- The top of a small robot arm's turntable: it carries the shoulder bracket and clamps the inner ring of the bearing below it.
- Datum: the turning axis.
- Bearing inner ring: bore 75 mm with a 0.6 mm corner chamfer, outside 83 mm. The outer ring starts at 90.5 mm and stands still.
- A fixed ring with a 90 mm bore surrounds the part.
- Four M4 clamp screws at 0°, 90°, 180° and 270°, on a radius of 35.4 mm.
- Shoulder bracket: four M3 screws at (±17.5, 0) and (±7, 10.5).
- Load: 2.1 N m of tilt about the y direction when the shoulder stalls.
- Needed: 1,000 a year.

The disc has to overlap the inner ring and stay clear of all that is fixed. At 80 mm across it covers the ring from the chamfer's edge at 76.2 mm outwards, nearly 2 mm all round, and leaves 5 mm to the fixed ring.

A stalled shoulder puts 2,100 / 70.8 = 30 N on the clamp screws. Where the bracket's outer screws sit, 17.9 mm further in, that bends the disc with about 530 N mm. Even if only 20 mm of the width carried it, 2 mm sheet would see about 40 N/mm². It is far from yielding.

The bracket's holes are 3.2 mm and the clamp holes 4.3 mm, with 2.4 mm of metal outside them. There is no centre hole, as nothing passes through. Flat 5052 sheet, laser-cut, deburred and anodised black, needs no tooling.

The part in build123d (millimetres):

```python
"""Turning disc. It carries the shoulder's holder."""

import math
from build123d import *

M4 = 4
M3_CLEAR, M4_CLEAR = 3.2, 4.3
SHAFT_OFFSET = 10.5  # the shoulder servo's shaft, from the middle of the servo's case
BOLT_R = 7
ROUND_T = 2
DISC_D = 80
TABLE_BEARING = (75, 95, 10)  # 6815: bore, outside, width
CENTRING_PLAY = 0.1  # between the bearing and the screws that stand round it and in its bore
DISC_SCREW_R = (TABLE_BEARING[0] - M4) / 2 - CENTRING_PLAY
SHEET = 2
U_SPAN = 56
PIVOT_BEARING = (3, 8, 4, 9.5, 0.9)  # F693ZZ: bore, outside, width, flange diameter and width
STANDOFF_L = 3
PIVOT_GAP = STANDOFF_L - SHEET
U_INNER = U_SPAN / 2 - SHEET
FRONT_ROW = U_INNER - PIVOT_BEARING[4] - PIVOT_GAP  # lies in the arm's middle plane
BACK_ROW = FRONT_ROW - SHAFT_OFFSET


def polar(r, angle):
    return r * math.cos(math.radians(angle)), r * math.sin(math.radians(angle))


def cross(r=BOLT_R, x=0, y=0, start=0):
    """Four places on a circle."""
    return [(round(x + dx, 6), round(y + dy, 6)) for dx, dy in (polar(r, start + 90 * k) for k in range(4))]


HOLDER_BOLTS = [(i * (SHAFT_OFFSET + BOLT_R), 0) for i in (-1, 1)] + [(i * BOLT_R, FRONT_ROW - BACK_ROW) for i in (-1, 1)]

with BuildPart() as p:
    with BuildSketch():
        Circle(DISC_D / 2)
        with Locations(HOLDER_BOLTS):
            Circle(M3_CLEAR / 2, mode=Mode.SUBTRACT)
        with Locations(cross(DISC_SCREW_R)):
            Circle(M4_CLEAR / 2, mode=Mode.SUBTRACT)
    extrude(amount=ROUND_T)

result = p.part
```
